The actuator that lifts a scrubber's brush deck swings by a few degrees about the eye at its rear end, and this part is what the eye turns on. The eye is 44 mm wide with a 14 mm bore. It hangs beside a fixed steel ear with an M8 thread, its middle 23 mm from the ear's face, and it needs about 1 mm of play on each side and must not slide off.

The actuator pushes with 800 N in use and 2000 N if it stalls. Water and grit get in, and nobody will grease it. Each machine has one, so 300 a year.

Without grease, phosphor bronze is a safe running partner for the eye. The bush is turned from bar, 13.92 mm thick, so the eye turns on it with 0.08 mm of play. Even at 2000 N the pressure is only 2000 / (13.92 × 44) = 3.3 MPa.

Its plain length is 46 mm: the eye's 44 and 1 mm on each side. A flange 22 mm wide and 5 thick keeps the eye on. The 8.5 mm bore takes an M8 screw, which clamps the bush against the ear, so the actuator turns on the bush and not on the thread.

The weak point is the overhang. At 800 N the end face sees 800 × 23 = 18 N m. With some 11 kN of screw tension the face stays shut up to about 1100 N of push. A stall would open it and bend the screw, so the actuator's current has to be limited below that.

The model, in OpenSCAD:

```openscad
// Trunnion bush. z = 0 is the flange's outer face, under the screw's head; the end at z = -51 stands on the ear's face.

$fn = 96;

PIVOT_D = 14;
RAM_W = 44;
TRUNNION_FLANGE = 5;

length = RAM_W + 2 + TRUNNION_FLANGE;
flange_t = TRUNNION_FLANGE;
play = 0.08;

r = (PIVOT_D - play) / 2;

rotate_extrude()
    polygon([
        [4.25, 0],
        [10.5, 0],
        [11, -0.5],
        [11, -flange_t],
        [r, -flange_t],
        [r, 0.5 - length],
        [r - 0.5, -length],
        [4.25, -length]
    ]);
```
